- Closes the connector box at the rear of a robot's base against dust and splashes; fitters open it for wiring.
- The box holds 400 V wiring, and its iron is earthed.
- Datum: middle of the box's opening, at the rim; x forward, y across.
- The opening is 80 x 472 mm; the rim round it measures 108 x 496 mm outside.
- Eight M6 threads in the rim, at x ±47 and y ±70 and ±210.
- A foam gasket lies on the rim. A spacer at each screw sets it to 4 mm.
- A rating plate, 50 x 145 mm, is glued on top.
- Ahead of the rim a cast cable tunnel, as high as the rim, runs on toward the turning axis. It is 276 mm wide at the rim and 242 mm at x 98. A cable well in it, 194 mm wide at its rear, is open to the top from x 62 to 152.
- Ahead of the box, a pin sweeps a ring 252 to 292 mm from the robot's turning axis, which lies at x 384. Its end is 11 mm above the rim.
- No load but the gasket's push.
- 400 a year.

The lid has to press a gasket evenly and stay clear of a moving pin. A flat plate does both, and also gives the rating plate a plain seat. It is laser-cut from 3 mm S235 and painted, with no bend and no tool of its own.

Painted all over, the lid would have no sure path to earth, and it lies over 400 V wiring. So a ring of 14 mm diameter round the hole at x 47, y 70 is masked on top and stays free of paint. Round all but the two middle holes in front, such a ring would run out to the lid's edge, 7 mm away. The lid's screws are painted too, so a zinc-plated one without paint goes in there, dry, with a serrated M6 washer under its head. Once it is tight, a smear of grease over washer and ring keeps rust off the bare steel.

Its main outline, 108 x 496 mm, ends flush with the rim, so no edge stands out to catch a sleeve. Its outer corners are rounded by 6 mm. The eight holes are 6.6 mm for M6 screws, which leaves play for a cast box drilled in a jig.

On its 4 mm spacers the lid's top lies 7 mm above the rim, 4 mm below the pin. Cap-screw heads rise to 13 mm, and the one on the washer to 14 mm, but the nearest stands 344 mm from the turning axis, well outside the pin's ring. Two wings run 44 mm ahead of the rim, and end 4 mm outside that ring. They lie over the tunnel's top, in line with its flanks, and cover the rear corners of its well.

The model, in CadQuery:

```python
"""Box lid. The origin is on the robot's turning axis, 384 mm ahead of the brief's datum; z = 0 is the lid's underside, 4 mm above the rim."""

import cadquery as cq

CLEAR = {3: 3.4, 4: 4.5, 5: 5.5, 6: 6.6, 8: 9, 10: 11, 12: 13.5, 16: 17.5, 20: 22}


def both_sides(half):
    """An outline that is symmetric about the x axis, from its near half."""
    return half + [(x, -y, r) for x, y, r in reversed(half)]


LID_SCREWS = [(x, y) for x in (-431, -337) for y in (-210, -70, 70, 210)]  # the one at (-337, 70) earths the lid: a ring of 14 round its hole is kept free of paint on top
SHEET = 3
LID = both_sides([(-438, -248, 6), (-330, -248, 6), (-330, -138, 6), (-286, -121, 6), (-286, -74, 4), (-318, -60, 12)])  # x, y, corner radius

lid = cq.Workplane("XY").polyline([(x, y) for x, y, r in LID]).close().extrude(SHEET)

for radius in (4, 6, 12):
    corners = [(x, y) for x, y, r in LID if r == radius]
    lid = (
        lid.edges("|Z")
        .filter(lambda e: (round(e.Center().x), round(e.Center().y)) in corners)
        .fillet(radius)
    )

lid = (
    lid.faces(">Z")
    .workplane(origin=(0, 0, SHEET))
    .pushPoints(LID_SCREWS)
    .hole(CLEAR[6])
)

result = lid
```
